This removable cover closes the back of a ventilated gas cabinet, 560 mm wide and 710 mm high. Positions are from the middle of the back, with left as seen from the cabinet's front.

The shell's rear opening is 470 mm wide and 650 mm high. M5 nuts sit 244 mm either side at heights of ±90 and ±270 mm, and 110 mm either side at ±335 mm. The shell is welded, so they wander by some tenths. Wall brackets start 255 mm either side and stay on.

A box with mains electrics, giving off up to 60 W, seals against the cover. It is 388 mm wide, centred 36 mm left, and reaches from −70 to +216 mm. It needs room air for cooling, and fingers must stay out. The cover must be earthed: a wire from the shell's left wall, with an M4 ring terminal, meets it inside, 170 mm left at −190 mm. The gas space draws its air through the cover near the bottom, under at most 200 Pa of suction.

Indoors, 5 to 40 °C; 300 a year.

A flat plate is enough, since the shell's returns stiffen its edges and the seals need a plane face. It is 3 mm DC01 steel, laser cut and powder coated. Full suction over the whole plate would press it on with only 200 Pa × 0.35 m² = 70 N.

At 506 × 690 mm it laps the opening by 18 mm at the sides and 20 mm at top and bottom, and clears the brackets by 2 mm. The twelve holes are 6.6 mm for M5 screws, which gives 0.8 mm of play each way for the welded shell.

Air enters through three rows of 18 upright slots, each 6 × 45 mm. Two rows lie within the electrics box, at +20 and +185 mm, so that warm air leaves above and cool air follows below. The third, at −270 mm, feeds the gas space. A slot 6 mm wide stops a finger. The 14 mm webs between slots keep the plate whole.

The plate as drawn has no earth point, and screws through powder coat are no sure earth beside the mains. Before coating, an M4 × 8 stud must be welded to the inner face, at x = −170, y = 190 on the model's face z = 0, and masked from the powder.

The model, in FreeCAD:

```python
"""Rear cover."""

import FreeCAD as App
import Part
from FreeCAD import Vector

SHEET = 3
COVER_W, COVER_H = 506, 690  # rear cover
COVER_SCREW_X, COVER_SCREW_Z = 244, 335
COVER_SIDE_ZS, COVER_END_XS = (-270, -90, 90, 270), (-110, 110)
INTAKE_SLOT, INTAKE_PITCH, INTAKE_COUNT = (6, 45), 20, 18  # rows of slots in the rear cover
PANEL_X = -36
INTAKE_AT = [(PANEL_X, -185), (PANEL_X, -20), (0, 270)]  # down from the rear cover's middle: two rows cool the control box, the lowest feeds the gas space
CLEAR = {3: 3.4, 4: 4.5, 5: 5.5, 6: 6.6}


def cover_screw_places():
    return [*[(s * COVER_SCREW_X, z) for s in (-1, 1) for z in COVER_SIDE_ZS], *[(x, s * COVER_SCREW_Z) for s in (-1, 1) for x in COVER_END_XS]]


def intake_slot(x, y):
    r = INTAKE_SLOT[0] / 2
    h = INTAKE_SLOT[1] / 2 - r  # middle to the centre of each round end
    edges = [
        Part.LineSegment(Vector(x + r, y - h, 0), Vector(x + r, y + h, 0)).toShape(),
        Part.Arc(Vector(x + r, y + h, 0), Vector(x, y + h + r, 0), Vector(x - r, y + h, 0)).toShape(),
        Part.LineSegment(Vector(x - r, y + h, 0), Vector(x - r, y - h, 0)).toShape(),
        Part.Arc(Vector(x - r, y - h, 0), Vector(x, y - h - r, 0), Vector(x + r, y - h, 0)).toShape(),
    ]
    return Part.Face(Part.Wire(edges)).extrude(Vector(0, 0, SHEET))


cover = Part.makeBox(COVER_W, COVER_H, SHEET, Vector(-COVER_W / 2, -COVER_H / 2, 0))
cover = cover.makeFillet(6, [e for e in cover.Edges if e.Length < SHEET + 0.01])

# M5, with play for the welded shell
cutters = [Part.makeCylinder(CLEAR[6] / 2, SHEET, Vector(x, y, 0)) for x, y in cover_screw_places()]
for x, y in INTAKE_AT:
    for i in range(INTAKE_COUNT):
        cutters.append(intake_slot(x + (i - (INTAKE_COUNT - 1) / 2) * INTAKE_PITCH, y))

result = cover.cut(cutters)
Part.show(result)
```
